- Sits between a cast camera plate and the underside of a 3.8 kg box camera, so that the camera neither slips nor gets scratched.
- The plate's flat seat reaches 42 mm to each end and 18 mm to its free edge from the datum, the middle hole.
- 1/4-20 screws (6.35 mm) may come through at (0, 0), (±10, ±10), (±30, -10) and (±31, 10), the second figure being toward the free edge.
- A 5 mm guide pin may stand at (±15.5, 0) or (±24, 0).
- The camera tilts to 95° either way, and the screws clamp it down. The pad should squash little, or the aim shifts.
- It must stay on the plate when cameras are changed. Dry rooms, 2,000 a year.

Rubber gives the grip, and the thickness is a compromise: 1 mm evens out small faults in the two faces, yet is thin enough to squash little under the screws.

The pad is cut from self-adhesive sheet on a steel-rule die. That makes outline and all 13 holes in one stroke, the tool is cheap, and the adhesive keeps the pad on the plate between cameras.

It measures 76 x 33 mm, centred on the middle hole. That covers every screw position with at least 3.1 mm of rubber outside the holes, and stays 1.5 mm back from the plate's free edge. Screw holes are 6.8 mm and pin holes 5.4 mm, about 0.4 mm over what passes through, so a slightly misplaced pad doesn't bind. The narrowest strip between two holes is 3.1 mm, which won't tear when the backing is peeled. The corners are R1.

The model, in build123d:

```python
"""Camera pad. The middle hole is at (0, 47.5), Y runs toward the plate's free edge, and z = 0 lies on the plate."""

from build123d import *

CAMERA_HOLES = [(side * x, y) for side in (-1, 1) for x, y in ((10, 57.5), (10, 37.5), (30, 37.5), (31, 57.5))] + [(0, 47.5)]
PIN_HOLES = [(side * x, 47.5) for side in (-1, 1) for x in (24, 15.5)]
PAD, PAD_R, PAD_Y = (76, 33, 1), 1, 47.5
PAD_HOLES = [(6.8, at) for at in CAMERA_HOLES] + [(5.4, at) for at in PIN_HOLES]


def rounded(size, radius, at=(0, 0)):
    with BuildSketch() as outline:
        with Locations(at):
            RectangleRounded(*size, radius)
    return outline.sketch


with BuildPart() as pad:
    with BuildSketch():
        add(rounded(PAD[:2], PAD_R, (0, PAD_Y)))
        for d, at in PAD_HOLES:
            with Locations(at):
                Circle(d / 2, mode=Mode.SUBTRACT)
    extrude(amount=PAD[2])

result = pad.part
```
